A transportable equipment container locks onto its trailer through blocks at its corners. Design the block of one hand. Seen from above with its outer end face to the right, its outer side face is at the top.

- The sole takes an ISO 1161 twistlock: aperture 124.5 x 63.5 mm, long axis along the container, sole 28.5 mm thick. A head 110 mm long turns behind it.
- From the aperture's centre it is 80 mm to the outer end face and 65 mm to the outer side face.
- Mild steel sills meet the two inner faces, also at 80 and 65 mm.
- A post of 155 x 125 mm stands 105 mm above the sole, 5 mm inside both outer faces.
- The same block serves upside down at the roof.
- On an uneven trailer two diagonal blocks carry all 4.5 t: 22 kN each.
- Outdoors, in rain.
- 160 a year, and as many mirror images.

A twistlock needs a room wider than the aperture it enters by, so the block is hollow with an undercut. Sand casting forms that with one core. The core reaches out through the sole's aperture and an eye in each outer face, which hold it in the mould and let the sand out.

Cast steel can be welded to the mild steel sills and post, after preheating. The walls are 13 to 14 mm thick. A round room of 114 mm lets the 110 mm head turn, and thins the long walls locally to about 7.5 mm. At the eyes' level some 5,700 mm² of steel remains, so 22 kN gives 22,000 / 5,700 = 4 MPa.

The outside tapers by 1.1° both ways from the eyes' middle, where the mould parts. The end eye dips 3 mm into the sole, so its core runs on into the aperture and leaves no thin fin. The lower outer corner is bevelled by 20 mm.

CAD program (CadQuery, mm):

```python
"""Corner fitting right."""

import cadquery as cq

FITTING_X, FITTING_Y, FITTING_Z = 160, 130, 105
FITTING_WALL, FITTING_SOLE, FITTING_R, FITTING_NIP, FITTING_EYE, FITTING_DRAFT = 14, 28.5, 5, 20, 55.5, 1.1
FITTING_SIDE_HOLE, FITTING_END_HOLE = (58, 46), (60, 50)
TWISTLOCK_HOLE, TWISTLOCK_ROOM = (124.5, 63.5), 114  # ISO 1161 aperture and sole; a head 110 long turns behind it


def fitting_hollow(hand, beyond):
    """The room in a corner fitting with its three apertures, drawn so far beyond its faces. The end eye dips into the sole, and runs on into the twistlock's aperture."""
    swing_room = (
        cq.Workplane("XY", origin=(0, 0, FITTING_SOLE))
        .circle(TWISTLOCK_ROOM / 2)
        .extrude(FITTING_Z - FITTING_WALL - FITTING_R - FITTING_SOLE)
        .edges("%CIRCLE")
        .fillet(3)
    )
    twistlock_hole = (
        cq.Workplane("XY", origin=(0, 0, -beyond))
        .slot2D(*TWISTLOCK_HOLE)
        .extrude(beyond + FITTING_SOLE)
    )
    hollow = (
        cq.Workplane("XY", origin=(0, 0, FITTING_SOLE))
        .rect(FITTING_X - 2 * FITTING_WALL, FITTING_Y - 2 * FITTING_WALL)
        .extrude(FITTING_Z - FITTING_WALL - FITTING_SOLE)
        .edges("|Z or >Z")
        .fillet(FITTING_R)
        .edges("<Z")
        .fillet(3)
        .union(swing_room)
        .union(twistlock_hole)
    )
    for origin, way, hole, depth in (((0, hand * (FITTING_Y / 2 + beyond)), (0, hand, 0), FITTING_SIDE_HOLE, FITTING_WALL),
                                     ((FITTING_X / 2 + beyond, 0), (1, 0, 0), FITTING_END_HOLE, FITTING_X / 2)):
        eye = (
            cq.Workplane(cq.Plane((*origin, FITTING_EYE), (0, 0, 1), way))
            .slot2D(*hole)
            .extrude(-beyond - depth)
        )
        hollow = hollow.union(eye)
    return hollow


def drafted_half(height):
    """Rises from the level of the eyes, rounded everywhere but around its foot."""
    return (
        cq.Workplane("XY", origin=(0, 0, FITTING_EYE))
        .rect(FITTING_X, FITTING_Y)
        .extrude(height, taper=FITTING_DRAFT)
        .edges("not <Z")
        .fillet(FITTING_R)
    )


def fitting_body(hand):
    """Stands on its sole at z = 0; its outer faces are +X and, by hand, +Y or -Y. It is drafted both ways from the level of its eyes."""
    upper = drafted_half(FITTING_Z - FITTING_EYE)
    lower = drafted_half(FITTING_EYE).mirror("XY", (0, 0, FITTING_EYE))
    nip = (
        cq.Workplane(cq.Plane((FITTING_X / 2, hand * FITTING_Y / 2, FITTING_NIP), (1, -hand, 0), (-1, -hand, 1)))
        .rect(100, 100)
        .extrude(-50)
    )
    return upper.union(lower).cut(nip)


hand = 1

result = fitting_body(hand).cut(fitting_hollow(hand, 1))
```
